A robot's forearm begins here: the part turns with the roll reducer and carries a beam at its side. Datum: roll axis and the reducer's output face; x forward, y left, z up.

- Output: 86 spigot, 4 long; eight M5 on 70; a 4 mm dowel at z −35, midway between two of them and 3.5 proud. Behind it, a fixed 110 flange must be shielded: it fills x −10 to −22, and its screws' heads rise to x −6. The elbow's face stands at x −22, with a 5 mm zero notch on top, down to radius 65.
- Lead tube: 27 fit, 12 long, collar 41, four M3 on 35.
- Beam against y −76: M6 at (x, z) 10/14, 10/−34, 10/−78, 92/24, 102/−2; 6 mm dowels at 30/22, 76/4.
- A 60 mm square motor, with 12 mm sockets on top, passes that side at 67/−62, and slides 2 mm each way along x to tension its belt.
- Leads pass it at 50/0, through 16 mm.
- Front cap at x 36: M4 at (y, z) −46/38, 38/38, 40/−94.
- Loads: 50 Nm of roll, about 75 Nm of bending.
- Low mass; 400 a year.

Its weight hangs on the elbow, so it is aluminium A356, sand cast with a core, hardened to T6 and milled.

The shape is a cup with a side plate. The 12 mm end wall takes the reducer's screws and the tube's seat. The cup is open to the front, so both are screwed from there before the cap closes it. Behind the wall, a skirt of 138 mm reaches back over the fixed flange; its 113 mm bore leaves 1.5 mm all round.

The side plate is 14 mm thick and carries the beam. I cut a 68 x 82 mm window in it: the motor with its sockets is 60 x 72, and goes in sideways. The beam's screws stand behind and above the window, where the plate is whole, and two pressed dowels place the beam. The reducer's dowel enters a slot that points at the spigot, so the spigot alone does the centring. The other walls start at about 6 mm.

The model, in CadQuery:

```python
"""Forearm root. The origin lies on the roll axis, 260 behind the reducer's output face: x 260 here is x 0 in the brief.
J4 is the roll joint; J5 and J6 are the wrist's."""

from math import acos, atan2, cos, degrees, hypot, radians, sin, tan
import cadquery as cq

ALU_STOCK = 2
DRAFT, POCKET_DRAFT = 1, 2  # degrees, away from the mould's parting. Cores form the rooms, and the outside where it overhangs
LEAD_IN, PIN_LEAD_IN = 0.5, 0.3
DRILL_POINT = 140
TAP_DRILL = {4: 3.3, 6: 5}
M5_CLEAR = 5.5
DOWEL_FLOAT = 0.5  # each way along its slot
ZERO_MARK, ZERO_MARK_L = 5, 6

J4_OUTPUT_X, J4_OUTPUT_D, J4_OUT_PCD = 260, 86, 70
J4_DOWEL_D, J4_DOWEL_PROUD = 4, 3.5
J4_TUBE_D = 26
ROOT_D, ROOT_X, ROOT_WALL = 138, (239, 296), 12
ROOT_Y, ROOT_Z, CHEEK_Y = 50, (-104, 50), (-76, -62)  # the cheek is the root's side plate, which carries the beam
J5_MOTOR = (327, -62)
ROOT_PARTING = 286
CHEEK_SIDE = [(ROOT_PARTING, 10, 36), (ROOT_PARTING, -78, 36), (332, -71, 42), (352, 22.5, 22)]
LEAD_HOLE = (310, 0)
BEAM_SCREWS = [(270, 14), (270, -34), (270, -78), (352, 24), (362, -2)]
BEAM_DOWELS = [(290, 22), (336, 4)]
CAP_SCREWS = [(-46, 38), (38, 38), (40, -94)]


def polar(radius, angle, at):
    return at[0] + radius * cos(radians(angle)), at[1] + radius * sin(radians(angle))


def across_x(x):
    return cq.Workplane("YZ", origin=(x, 0, 0))


def across_y(y):
    return cq.Workplane("XZ", origin=(0, y, 0))


def drafted(section, start, end, draft=DRAFT):
    """Extrudes a section along x. It narrows from start to end."""
    solid = across_x(start).placeSketch(section).extrude(abs(end - start), taper=draft)
    return solid if end > start else solid.mirror("YZ", (start, 0, 0))


def lean(height):
    """How far a drafted wall stands back at a height."""
    return height * tan(radians(DRAFT))


def root_section(wall, right):
    (low, high), y = ROOT_Z, ROOT_Y - wall
    points = [(right, low + wall), (y, low + wall), (y, high - wall), (right, high - wall)]
    return cq.Sketch().polygon(points + points[:1]).vertices(">X").fillet(16 - wall).reset()


def cheek_side(circles, start, end):
    """The plate inside the circles (x, z, radius) and the tangents between them."""
    tangents = []
    for p, q in zip(circles, circles[1:] + circles[:1]):
        normal = degrees(atan2(q[1] - p[1], q[0] - p[0]) - acos((p[2] - q[2]) / hypot(q[0] - p[0], q[1] - p[1])))
        tangents.append((polar(p[2], normal, p), polar(q[2], normal, q)))
    outline = across_y(end).moveTo(*tangents[0][0])
    for (_, finish), (following, _) in zip(tangents, tangents[1:] + tangents[:1]):
        outline = outline.lineTo(*finish).tangentArcPoint(following, relative=False)
    return outline.close().extrude(end - start)


def root_body():
    """Parted across its axis."""
    stock, (back, front), (outer, inner) = ALU_STOCK, ROOT_X, CHEEK_Y

    rim = cq.Sketch().circle((ROOT_D + 1) / 2)
    drum = drafted(rim, ROOT_PARTING, back - stock).union(
        drafted(rim, ROOT_PARTING, ROOT_PARTING + 7).faces(">X").edges().fillet(6))

    section = root_section(0, inner - 4)
    block = drafted(section, ROOT_PARTING, back + 19).faces("<X").edges().fillet(5).union(
        drafted(section, ROOT_PARTING, front + stock))

    def on_seam(edge):
        middle = cq.Vertex.makeVertex(*edge.positionAt(0.5).toTuple())
        return all(middle.distance(solid.val()) < 1e-3 for solid in (drum, block))

    body = drum.union(block).edges().filter(on_seam).fillet(4)

    plate = (cq.Sketch().push([((outer + inner) / 2, -34)])
             .rect(inner - outer + 2 * stock + 2 * lean(90), 260).reset())
    cheek = cheek_side(CHEEK_SIDE, outer - 10, inner + 10).intersect(
        drafted(plate, ROOT_PARTING, back).union(drafted(plate, ROOT_PARTING, 380)))

    pocket = drafted(cq.Sketch().circle(54), back - stock, J4_OUTPUT_X - 6, POCKET_DRAFT)
    return body.union(cheek).cut(pocket)


def root_room():
    front, floor = ROOT_X[1] + ALU_STOCK, J4_OUTPUT_X + ROOT_WALL
    room = drafted(root_section(6, CHEEK_Y[1] + 8), front, floor + ALU_STOCK, POCKET_DRAFT)
    # the screws' bosses, square with well-rounded edges, which widen from top to foot
    size, height = 17, front - floor
    foot = size + 2 * height * tan(radians(POCKET_DRAFT))
    bosses = (across_x(floor).pushPoints(CAP_SCREWS).rect(foot, foot)
              .extrude(height, taper=POCKET_DRAFT)
              .edges("not #X").fillet(size / 2 - 1))
    return room.cut(bosses)


def bore(x, d, depth):
    """An H7 bore along the roll axis, with a lead-in."""
    r = d / 2
    return (cq.Workplane("XY")
            .polyline([(x, 0), (x, r + LEAD_IN), (x + LEAD_IN, r), (x + depth, r), (x + depth, 0)]).close()
            .revolve(360, (0, 0, 0), (1, 0, 0)))


def blind(plane, points, d, depth, drill, extra, lead_in=0):
    """Blind holes down from a plane, with the drill's deeper hole and its point."""
    full = depth + extra
    mouth = [(d / 2 + lead_in, 0)] if lead_in else []
    hole = (cq.Workplane("XZ")
            .polyline([(0, 0), *mouth, (d / 2, -lead_in), (d / 2, -depth), (drill / 2, -depth), (drill / 2, -full),
                       (0, -full - drill / 2 / tan(radians(DRILL_POINT / 2)))]).close()
            .revolve(360, (0, 0, 0), (0, 1, 0)).val())
    return plane.pushPoints(points).eachpoint(lambda place: hole.moved(place), True)


def tapped(plane, points, size, depth):
    return blind(plane, points, size, depth, TAP_DRILL[size], 3 * (size - TAP_DRILL[size]))


THROUGH = ROOT_WALL + ALU_STOCK + 0.5

skirt = across_x(ROOT_X[0]).circle((ROOT_D + 6) / 2).extrude(-ALU_STOCK)
screw_room = across_x(ROOT_X[0]).circle(113 / 2).extrude(J4_OUTPUT_X - 4 - ROOT_X[0])
output_pilot = bore(J4_OUTPUT_X - 4, J4_OUTPUT_D, 4)
output_screws = across_x(J4_OUTPUT_X).polarArray(J4_OUT_PCD / 2, 22.5, 360, 8).circle(M5_CLEAR / 2).extrude(THROUGH)

# It points at the pilot, which alone centres the piece: the dowel in the slot only clocks it.
slot_l = J4_DOWEL_D + 2 * DOWEL_FLOAT
dowel_slot = (across_x(J4_OUTPUT_X).moveTo(0, -J4_OUT_PCD / 2)
              .slot2D(slot_l, J4_DOWEL_D, 90).extrude(J4_DOWEL_PROUD + 1))
dowel_slot = dowel_slot.union(
    across_x(J4_OUTPUT_X).moveTo(0, -J4_OUT_PCD / 2)
    .slot2D(slot_l + 2 * PIN_LEAD_IN, J4_DOWEL_D + 2 * PIN_LEAD_IN, 90).extrude(2 * PIN_LEAD_IN, taper=45))

# A notch in the rim. A gauge blade drops into the notches of both links when the joint stands at zero.
zero_mark = (across_x(ROOT_X[0] + ZERO_MARK_L).moveTo(0, ROOT_D / 2 - 4 + 1.25 * ZERO_MARK)
             .slot2D(2.5 * ZERO_MARK, ZERO_MARK, 90).extrude(-ZERO_MARK_L - 1))

cheek_face = (across_x(ROOT_X[1]).moveTo(CHEEK_Y[1] + 11, -34).rect(22, 200).extrude(79)
              .edges("|X").fillet(10))
cap_seat = (across_x(ROOT_X[1]).moveTo(CHEEK_Y[1] + 62, -28).rect(124, 180).extrude(ALU_STOCK)
            .edges("|X").fillet(10))
screw_seat = across_x(J4_OUTPUT_X + ROOT_WALL).circle(82 / 2).extrude(ALU_STOCK)
tube_seat = bore(J4_OUTPUT_X, J4_TUBE_D + 1, THROUGH)
tube_and_clamp_screws = across_x(J4_OUTPUT_X).polarArray((J4_TUBE_D + 9) / 2, 0, 360, 4).circle(3 / 2).extrude(THROUGH)
cap_screws = tapped(across_x(ROOT_X[1]), CAP_SCREWS, 4, 11)

beam_seat = across_y(CHEEK_Y[0]).moveTo(321, -34).rect(156, 176).extrude(2 * ALU_STOCK)
motor_window = (across_y(CHEEK_Y[0]).moveTo(J5_MOTOR[0], J5_MOTOR[1] + 7).rect(68, 82)
                .extrude(-(CHEEK_Y[1] + 10 - CHEEK_Y[0]))
                .edges("|Y").fillet(8))
beam_screws = tapped(across_y(CHEEK_Y[0]), BEAM_SCREWS[:3], 6, 14)
beam_through_screws = (across_y(CHEEK_Y[0]).pushPoints(BEAM_SCREWS[3:]).circle(6 / 2)
                       .extrude(-(CHEEK_Y[1] - CHEEK_Y[0] + ALU_STOCK + 0.5)))
beam_dowels = blind(across_y(CHEEK_Y[0]), BEAM_DOWELS, 6, 8, 5.8, 1, PIN_LEAD_IN)
lead_hole = across_y(CHEEK_Y[0]).moveTo(*LEAD_HOLE).circle(16 / 2).extrude(-17.5)

ROOT_CUTS = [
    skirt, screw_room, output_pilot, output_screws, dowel_slot, zero_mark,
    cheek_face, cap_seat, screw_seat, tube_seat, tube_and_clamp_screws, cap_screws,
    beam_seat, motor_window, beam_screws, beam_through_screws, beam_dowels, lead_hole]

root = root_body().cut(root_room())
for cutter in ROOT_CUTS:
    root = root.cut(cutter, clean=False)

result = root
```
